- Holds a free guide roller in a recess under a pool cleaner's floor, and lets it be changed from below.
- Datum: the middle of the roller on its axis, x along the axis.
- Roller: acetal, 46 mm across, hub 9 mm long. Its bore will be made 0.3 mm over your diameter.
- Recess: 10 mm wide (x = ±5), open downward. Beyond the wall at x = -5 a slot 5.3 mm wide runs to x = -9. Its roof, 2.5 mm above the axis, bears on whatever carries the roller.
- On the other side a pocket 13.6 mm wide runs to x = 22.2, with its roof 1.25 mm above the axis. The slot goes on in that roof, at its own width and height, to x = 6.8. One 3.5 mm tapping screw enters there from below at x = 15.
- Apart from the roller, nothing may hang more than 12 mm below the axis.
- Load: 150 N upward on the roller, if the flooded robot is set down on a ledge.
- Chlorinated water, 10 to 35 °C. 80,000 a year.

A loose pin would need something else to hold it, so I mould pin and fixing plate as one piece. The roller slips onto the pin, both go up into the recess together, and one screw holds them.

The pin is 5 mm thick. It reaches 3.6 mm into the far slot, so an upward load is carried on both sides of the roller. With 150 N in the middle of the 10 mm span, the moment is 375 N mm and the stress 31 MPa, about half of what acetal bears. A 0.5 mm chamfer on the tip finds the slot.

The plate is 17 × 13 × 2.5 mm with a 4 mm screw hole. It is centred on the pin's axis, which puts its top against the pocket's roof. The mould parts through that same axis, so the pin needs no slides. Acetal hardly swells in water. On a roller of the same acetal it wears faster than on another plastic, but the pin is loaded only while the robot crosses or rests on a ledge, and one screw frees it for a change.

CAD program (build123d, mm):

```python
"""Roller keeper."""

from build123d import *

SMALL_CLEAR = 4.0
ROLLER_PIN = 5
WELL_W = 10
KEEPER_SCREW_X, KEEPER = 15, (17, 13, 2.5)


def rod(r, start, end):
    way = Vector(end) - Vector(start)
    return Solid.make_cylinder(r, way.length, Plane(start, z_dir=way))


length, width, height = KEEPER
with BuildPart() as keeper:
    with BuildSketch(Plane.XY.offset(-height / 2)):
        with Locations((WELL_W / 2 - 0.2 + length / 2, 0)):
            RectangleRounded(length, width, 1)
        with Locations((KEEPER_SCREW_X, 0)):
            Circle(SMALL_CLEAR / 2, mode=Mode.SUBTRACT)
    extrude(amount=height)
    add(rod(ROLLER_PIN / 2, (-WELL_W / 2 - 3.6, 0, 0), (WELL_W / 2 + 1.5, 0, 0)))
    chamfer(keeper.edges().sort_by(Axis.X)[0], 0.5)

result = keeper.part
```
